Two rope sheaves carry a loaded waste grab, and this part carries the sheaves; it stands still while they turn on ball bearings of 70 mm bore. Measured from its middle, two support plates with 70 mm seats lie from 72 to 92 mm on each side, and each sheave's centre is at 180 mm, where it loads the part with 52.5 kN. Sleeves and bearing rings fill the space out to 215 mm, and a 10 mm end plate on each side must clamp that whole stack; 40 are needed a year.

The sheaves overhang their supports, so bending settles the strength. From the middle of a support plate to the sheave is 98 mm: 52.5 kN × 98 mm = 5.1 kN m, which on a 70 mm round bar gives 153 MPa. The axle does not turn, so the stress does not reverse, and 42CrMo4 carries it with a good margin.

Since plates and bearings have the same bore, I keep one plain diameter from end to end, turned and then ground to 69.99 mm. Everything slides on from the ends and there is no shoulder to raise the stress.

The length is 428 mm, 1 mm short of the stack on each side, so the end plates press on the bearing rings and not on the axle. Three M12 threads in each end, 24 mm deep on a 20 mm radius, hold them. The ends have 2 mm chamfers to lead into the seats.

The model, in CadQuery:

```python
"""Axle."""

import math
import cadquery as cq

LEAD_IN = 1
AXLE_D = 70
AXLE_PLAY = 0.01
AXLE_SCREW_R = 20
AXLE_TAP = 24
SHEAVE_X = 180
HUB_W = 70
HUB_OUT = SHEAVE_X + HUB_W / 2
AXLE_L = 2 * HUB_OUT - 2


def polar(r, angle):
    return r * math.cos(math.radians(angle)), r * math.sin(math.radians(angle))


AXLE_HOLES = [polar(AXLE_SCREW_R, 90 + 120 * k) for k in range(3)]
PAIR = (1, -1)


def holes(d, places, z0, z1):
    return (
        cq.Workplane("XY", origin=(0, 0, z0))
        .pushPoints(places)
        .circle(d / 2)
        .extrude(z1 - z0)
    )


part = (
    cq.Workplane("XY")
    .circle((AXLE_D - AXLE_PLAY) / 2)
    .extrude(AXLE_L / 2, both=True)
    .edges("%CIRCLE")
    .chamfer(2 * LEAD_IN)
)
for side in PAIR:
    part = part.cut(
        holes(12, AXLE_HOLES, side * (AXLE_L / 2 - AXLE_TAP), side * AXLE_L / 2)
    )
    part = part.cut(
        holes(10.2, AXLE_HOLES, side * (AXLE_L / 2 - AXLE_TAP - 6), side * AXLE_L / 2)
    )

result = part
```
